The link between a robot's shoulder and elbow. Datum: the shoulder axis, along y; z toward the elbow axis, which is parallel at z 760. Sizes in mm.

- Shoulder reducer's output: ⌀140, face at y −15, twelve M10 threads on ⌀108. Its fixed case is ⌀189; the fixed shoulder begins at y 27.
- Elbow reducer's output: ⌀94, face at y −62, nine M8 threads on ⌀68. The elbow swings beside the link, its flank at y −54. The harness enters it by a ⌀54 stub, 103 from the elbow axis, which stands out to y −135. All threads open toward −y.
- Peak torque: 1,500 N m at the shoulder, 470 at the elbow.
- End stop: a fixed ⌀39 sleeve at radius 130, y 8 to 28; with the link upright it lies 32° behind straight down. It must be met 2° past 90° back and 145° forward, with 95 kN in an overrun.
- Elbow's end stops: met 1° past 12° and 232° between link and forearm, with 21 kN in an overrun. Folded, a 40 × 26 pad on the elbow meets the link's front at x 56, y −74, z 674. Open, a lug of the elbow meets a like pad, 25 high, which two M5 screws hold on the link's back at x −38, y −74, z 640.
- Lifting eye: M10, on the link's back at the shoulder; it carries about 115 kg of the robot.
- A 12 mm harness passes from shoulder to elbow, protected from spatter and clipped on the way.
- 300 a year.

An overrun decides the material: 95 kN at 130 mm is 12.4 kN m. If all of it reached the beam 240 mm up, where the section modulus is about 56,000 mm³, the stress would be 220 MPa. Ductile iron bears that; cast A356 would yield.

The beam lies at y −58 to −128, clear of the swinging elbow's flank. It is a hollow box, 70 mm wide and 86 to 96 deep, with 9 mm walls, and the harness runs inside. The elbow's stub reaches past the beam, but stops behind it: when the open stop is met, the stub's centre is 78.5 mm behind the link's centre line, and 78.5 − 27 − 46 leaves about 5 mm.

It is sand-cast round a long core. The core's four openings stay useful: two are cable mouths, and two are hand holes for fastening the clips.

At the shoulder a skirt of 107 mm radius covers the reducer case and ends 3 mm from the fixed shoulder. Two lugs on it meet the stop. The reducer screws sit in deep counterbores from the outer side. The ⌀140 seat is ground, the ⌀94 one bored.

The part in CadQuery (millimetres):

```python
"""Lower arm. J2 is the shoulder, J3 the elbow; x points forward."""

import math

import cadquery as cq

LOWER_ARM = 760
DRAFT, STOCK = 1.5, 3  # of sand castings
LEAD = 0.5  # lead-in chamfer
PITCH = {4: 0.7, 5: 0.8, 8: 1.25, 10: 1.5}
CLEARANCE = {8: 9, 10: 11}
COUNTERBORE = {8: 15, 10: 18}
DRILL_POINT = 140


def polar(radius, degrees, u=0, v=0):
    return u + radius * math.cos(math.radians(degrees)), v + radius * math.sin(math.radians(degrees))


def oblong(u0, v0, u1, v1, r):
    """An outline is a list of its corner arcs (centre u, centre v, radius), anticlockwise."""
    return [(u1 - r, v0 + r, r), (u1 - r, v1 - r, r), (u0 + r, v1 - r, r), (u0 + r, v0 + r, r)]


def swung(outline, degrees, u=0, v=0):
    return [(*polar(math.hypot(a, b), math.degrees(math.atan2(b, a)) + degrees, u, v), r) for a, b, r in outline]


def corner_arcs(outline, grow=0):
    """Start, middle and end of each corner arc; straight tangents join them."""
    pairs = zip(outline, outline[1:] + outline[:1])
    normals = [math.degrees(math.atan2(b[1] - a[1], b[0] - a[0]) - math.acos((a[2] - b[2]) / math.dist(a[:2], b[:2]))) for a, b in pairs]
    arcs = []
    for k, (u, v, r) in enumerate(outline):
        sweep = (normals[k] - normals[k - 1]) % 360
        arcs.append([polar(r + grow, normals[k - 1] + sweep * f, u, v) for f in (0, 0.5, 1)])
    return arcs


def contour(outline, plane, level, grow=0):
    """The outline drawn on the plane "YZ" at x = level, or "XZ" at y = level."""
    flat = cq.Workplane(plane, origin=(level, 0, 0) if plane == "YZ" else (0, level, 0))
    if len(outline) == 1:
        u, v, r = outline[0]
        return flat.moveTo(u, v).circle(r + grow)
    arcs = corner_arcs(outline, grow)
    flat = flat.moveTo(*arcs[-1][2])
    for start, middle, end in arcs:
        flat = flat.lineTo(*start).threePointArc(middle, end)
    return flat.close()


def slab(outline, low, high):
    """The outline in x and z, from y = low to y = high."""
    return contour(outline, "XZ", low).extrude(low - high)


def drafted(outline, plane, parting, *ends, draft=DRAFT):
    """A cast block: full size at its parting, tapering to one end or two."""
    slope = math.tan(math.radians(draft))
    sections = [contour(outline, plane, level, -slope * abs(level - parting)).val() for level in sorted((parting, *ends))]
    return cq.Workplane(obj=cq.Solid.makeLoft(sections, True))


def revolved(profile, axis):
    """Corners (r, y) or (r, y, fillet radius), turned about a joint's axis."""
    section = cq.Sketch().polygon([p[:2] for p in (*profile, profile[0])])
    for r, y, radius in (p for p in profile if len(p) == 3):
        section = section.reset().vertices(cq.selectors.NearestToPointSelector((r, y, 0))).fillet(radius)
    return cq.Workplane(axis).placeSketch(section.reset()).revolve()


def thread_depth(m, length, grip):
    return math.ceil(length - grip + 1.5 * PITCH[m])


def tapped(mouths, d, depth, drilled=0):
    """Blind tapped holes, down from the points of a workplane."""
    core = round(d - PITCH[d] + 0.01, 1) / 2
    drilled = drilled or depth + 2 * PITCH[d]
    tip = core / math.tan(math.radians(DRILL_POINT / 2))
    wall = [(0, 0), (d / 2, 0), (d / 2, -depth), (core, -depth), (core, -drilled), (0, -drilled - tip)]
    tool = cq.Workplane("XZ").polyline(wall).close().revolve().val()
    return mouths.eachpoint(lambda loc: tool.moved(loc), True)


def spot_tapped(part, point, d, depth, drilled=0):
    """A tapped hole that opens to -y, in a spot face."""
    part = part.cut(cq.Workplane("XZ", origin=point).circle(15 / 2).extrude(2))
    return part.cut(tapped(cq.Workplane("XZ", origin=point), d, depth, drilled))


def rib_section(z, outer, inner, half, n, slope):
    """The outline across z: outer to inner in y, half to either side in x. n: 2 an ellipse, 6 nearly square. Both halves lean in by slope."""
    y, reach, edges = (outer + inner) / 2, (inner - outer) / 2, []
    lean = slope * half
    for side in (-half, half):
        turns = [k * math.pi / 400 for k in range(401)]
        rise = [abs(math.sin(t)) ** (2 / n) if 0 < k < 400 else 0 for k, t in enumerate(turns)]
        across = [math.copysign(abs(math.cos(t)) ** (2 / n), math.cos(t)) for t in turns]
        fine = [cq.Vector(side * r, y + (reach - lean * r) * a, z) for a, r in zip(across, rise)]
        run = [0]
        for a, b in zip(fine, fine[1:]):
            run.append(run[-1] + (b - a).Length)
        points = [fine[0]]
        for k in range(1, 12):
            s = run[-1] * k / 12
            i = sum(length <= s for length in run) - 1
            points.append(fine[i] + (fine[i + 1] - fine[i]) * ((s - run[i]) / (run[i + 1] - run[i])))
        points.append(fine[-1])
        ways = [cq.Vector(way * side, -lean, 0).normalized() * (run[-1] / 12) for way in (1, -1)]
        edges.append(cq.Edge.makeSpline(points, tangents=ways, parameters=list(range(13)), scale=False))
    return cq.Wire.assembleEdges(edges)


def even(rows):
    """Rows at even steps, on curves that pass through the given ones and never overshoot them."""
    steps = [math.hypot(b[0] - a[0], max(abs(v - u) for u, v in zip(a[1:4], b[1:4]))) for a, b in zip(rows, rows[1:])]
    rates = [[(v - u) / h for u, v in zip(a, b)] for a, b, h in zip(rows, rows[1:], steps)]
    slopes = [rates[0], *([2 * p * q / (p + q) if p * q > 0 else 0 for p, q in zip(a, b)] for a, b in zip(rates, rates[1:])), rates[-1]]
    out, count = [], min(max(round(sum(steps) / 20), 10), 36)
    for i in range(count):
        s, k = i * sum(steps) / (count - 1), 0
        while k < len(steps) - 1 and s > steps[k]:
            s, k = s - steps[k], k + 1
        t, h = s / steps[k], steps[k]
        weights = ((1 + 2 * t) * (1 - t) ** 2, t * t * (3 - 2 * t), t * (1 - t) ** 2 * h, t * t * (t - 1) * h)
        out.append([sum(w * v for w, v in zip(weights, column)) for column in zip(rows[k], rows[k + 1], slopes[k], slopes[k + 1])])
    return out


def arm_body(rows):
    """A smooth solid along z through rows (z, outer y, inner y, half width, n)."""
    slope = math.tan(math.radians(2.2))
    return cq.Workplane(obj=cq.Solid.makeLoft([rib_section(*row, slope) for row in even(rows)]))


# Reducers' outputs: diameter, and the z at which it ends; z = 0 is the case's seat
J2_OUTPUT, J3_OUTPUT = (140, -45), (94, -40)
# circle, count, thread, and the thickness that they clamp
J2_OUTPUT_BOLTS, J3_OUTPUT_BOLTS = (108, 12, 10, 19), (68, 9, 8, 14)
CLIP_TAB = 1.6
GREASE_M, GREASE_THREAD = 8, 10

J2_ZERO = 165
J3_ZERO = 150
LOCK_WASHER_T, EARTH_LUG_T = 0.5, 1
J2_SEAT_Y = 30
J3_SEAT_Y = -22
# Planes of the half sections: r points away from the arm, and the joint's axis is along y
J2_AXIS = cq.Plane((0, 0, 0), (0, 0, -1), (1, 0, 0))
J3_AXIS = cq.Plane((0, 0, LOWER_ARM), (0, 0, 1), (-1, 0, 0))
ARM_ROWS = [(20, -40, -14, 62, 4), (75, -60, -4, 70, 4), (122, -104, -24, 62, 4.5), (176, -127, -57, 53, 5), (240, -128, -58, 48, 5.5),
            (450, -128, -58, 44, 5.5), (615, -128, -58, 43, 5.5), (668, -113, -58, 45, 5), (718, -83, -59, 47, 4), (765, -80, -61, 48, 4)]
ARM_ROOM_ROWS = [(98, -68, -34, 50, 4), (128, -96, -42, 51, 4.5), (180, -118, -66, 43, 5), (240, -119, -67, 39, 5),
                 (450, -119, -67, 35, 5), (612, -119, -67, 34, 5), (662, -105, -67, 35, 4.5), (694, -86, -68, 35, 4)]
SKIRT_Y, ELBOW_HUB_Y = 24, -57
SHOULDER_HUB = [(0, -50), (96, -45, 10), (98, -20, 2), (107, -18, 5), (107, SKIRT_Y + STOCK), (0, SKIRT_Y + 8)]  # r, y: a boss stands out of the skirt
HUB_RIB = [(-50, 100, 3), (8, 100, 3), (4, 112, 6), (-50, 160, 3)]  # y, z: between the skirt and the arm's inner side
HUB_ROOM_R, HUB_ROOM_Y = 98, -8
ELBOW_HUB = [(0, -88), (58, -85, 9), (58, ELBOW_HUB_Y + STOCK), (0, ELBOW_HUB_Y + 6)]
EYE_TILT = 10
J2_FRONT_LUG = [*swung([(90, 4, 4), (132, 4, 4), (131, 14, 4)], 33.6), (20, 96, 4)]
J2_REAR_LUG = [(0, 105, 4), *swung([(-50, 113, 4)], EYE_TILT), *swung([(139, -4, 4), (92, -4, 4)], 137.4), (0, 63, 4)]
ARM_EYE_SEAT = cq.Plane(cq.Location((0, 0, 0), (0, 1, 0), -EYE_TILT) * cq.Location((-69, -40, 114)))
ARM_DRAINS = [(0, -48, 0), (0, -86, LOWER_ARM)]  # J2's and J3's grease comes out through their carriers
CABLE_MOUTHS = [[(0, 118, 26), (0, 142, 26)], [(0, 655, 21), (0, 680, 21)]]
WINDOW, WINDOW_Y = [(0, -18, 18), (0, 18, 18)], -126
WINDOW_COVER = [(0, -26, 25), (0, 26, 25)]
WINDOW_HEIGHTS = (240, 555)
ARM_CLIPS = [(9, -92, z + 14) for z in WINDOW_HEIGHTS]
ARM_EARTH = (10, -112, WINDOW_HEIGHTS[1] - 6)
BUFFER_W = 26
BUFFER_FLOOR = 6
BUFFER_Y = -74
BUFFER_EDGE_Y = BUFFER_Y - BUFFER_W / 2 - 1
ANVIL_X, ANVIL_Z = 56, LOWER_ARM - 86
ARM_BUFFER = (-38, BUFFER_Y, LOWER_ARM - 120)


def lower_arm_skin():
    skin = revolved(SHOULDER_HUB, J2_AXIS).union(arm_body(ARM_ROWS)).union(revolved(ELBOW_HUB, J3_AXIS))
    for lug, outer in ((J2_FRONT_LUG, -18), (J2_REAR_LUG, -55.5)):
        skin = skin.union(slab(lug, -60, 30).intersect(drafted(oblong(outer, 30, SKIRT_Y + 1, 130, 5), "YZ", 0, -120, 120)))
    skin = skin.union(drafted(HUB_RIB, "YZ", 0, -7, 7).faces("<X or >X").edges().fillet(2.5))
    anvil = drafted(swung(oblong(-16, -24, 14, 24, 4), 0, BUFFER_Y, ANVIL_Z), "YZ", 0, ANVIL_X, draft=1)
    return skin.union(anvil.faces(">X").edges().fillet(2))


def lower_arm_room():
    room = arm_body(ARM_ROOM_ROWS)
    for x, y, z in (*ARM_CLIPS, ARM_EARTH):
        room = room.cut(drafted([(x, z, 8.5)], "XZ", -60, y - 2, draft=3))
    backing = drafted(swung(oblong(-10, -34, 18, 34, 8), 0, ARM_BUFFER[0], ARM_BUFFER[2]), "XZ", -60, BUFFER_EDGE_Y - 6)
    return room.cut(backing.faces("<Y").edges().fillet(5))  # behind the buffer


def shoulder_room(reach=10):
    """The skirt hides the J2 reducer."""
    return revolved([(0, HUB_ROOM_Y), (HUB_ROOM_R, HUB_ROOM_Y, 3), (HUB_ROOM_R, SKIRT_Y + reach), (0, SKIRT_Y + reach)], J2_AXIS)


def carrier(part, axis, mouth, end, d, bolts, sink):
    """A reducer's carrier sits in a bore from y = mouth to y = end; its screws' heads are sunk in the arm's outer side."""
    r = d / 2
    part = part.cut(revolved([(0, mouth), (r + LEAD, mouth), (r, mouth - LEAD), (r, end), (0, end)], axis))
    pcd, count, m, grip = bolts
    heads = cq.Workplane("XZ", origin=(0, end - grip - sink, axis.origin.z))
    return (
        part.copyWorkplane(heads)
        .polarArray(pcd / 2, 180 / count, 360, count)
        .cboreHole(CLEARANCE[m], COUNTERBORE[m], sink, grip + sink)
    )


arm = lower_arm_skin()

# Two mouths for the harness and two hand holes, all on the arm's outer side
for z in WINDOW_HEIGHTS:
    arm = arm.cut(slab([(u, v + z, r) for u, v, r in WINDOW], -135, -115))
for mouth, floor in zip(CABLE_MOUTHS, (-64, -80)):
    arm = arm.cut(slab(mouth, -135, floor))
arm = arm.cut(lower_arm_room()).cut(shoulder_room())

# Skirt, elbow hub and the reducers' carriers
arm = arm.cut(cq.Workplane("XZ", origin=(0, SKIRT_Y + 8, 0)).circle(246 / 2).extrude(8))
arm = carrier(arm, J2_AXIS, HUB_ROOM_Y, J2_SEAT_Y + J2_OUTPUT[1], J2_OUTPUT[0], J2_OUTPUT_BOLTS, 22)
arm = arm.cut(cq.Workplane("XZ", origin=(0, ELBOW_HUB_Y + 6, LOWER_ARM)).circle(120 / 2).extrude(6))
arm = carrier(arm, J3_AXIS, ELBOW_HUB_Y, J3_SEAT_Y + J3_OUTPUT[1], J3_OUTPUT[0], J3_OUTPUT_BOLTS, 12)

# Window covers
for z in WINDOW_HEIGHTS:
    arm = arm.cut(slab([(u, v + z, r + 1) for u, v, r in WINDOW_COVER], WINDOW_Y - STOCK, WINDOW_Y))
    arm = arm.copyWorkplane(cq.Workplane("XZ", origin=(0, WINDOW_Y, z))).pushPoints([(0, -43), (0, 43)]).hole(4, 8)

# Clips, earth and drains
for point in ARM_CLIPS:
    arm = spot_tapped(arm, point, 5, thread_depth(5, 10, CLIP_TAB))
arm = spot_tapped(arm, ARM_EARTH, 4, thread_depth(4, 6, LOCK_WASHER_T + EARTH_LUG_T))
for point, wall in zip(ARM_DRAINS, (34, 25)):
    arm = spot_tapped(arm, point, GREASE_M, GREASE_THREAD, wall)

# Eye bolt
arm = arm.cut(slab(swung(oblong(-96, 114, -47, 134, 9), EYE_TILT), -57, -25))
arm = arm.cut(tapped(cq.Workplane(ARM_EYE_SEAT), 10, 20))

# Buffer
arm = arm.cut(slab(swung(oblong(-26, -30, 0, 30, 9), 0, ARM_BUFFER[0], ARM_BUFFER[2]), BUFFER_EDGE_Y, BUFFER_EDGE_Y + 32))
buffer_screws = cq.Workplane("ZY", origin=ARM_BUFFER).pushPoints([(-11, 0), (11, 0)])
arm = arm.cut(tapped(buffer_screws, 5, thread_depth(5, 16, BUFFER_FLOOR)))

# Each axis has a notch 6 H8 in both its links; a flat gauge enters the two only at the axis's zero
arm = arm.cut(slab(swung([(96, 0, 3), (110, 0, 3)], J2_ZERO), SKIRT_Y - 8, SKIRT_Y))
arm = arm.cut(slab(swung([(53, 0, 3), (63, 0, 3)], J3_ZERO, 0, LOWER_ARM), ELBOW_HUB_Y - 8, ELBOW_HUB_Y))

result = arm
```
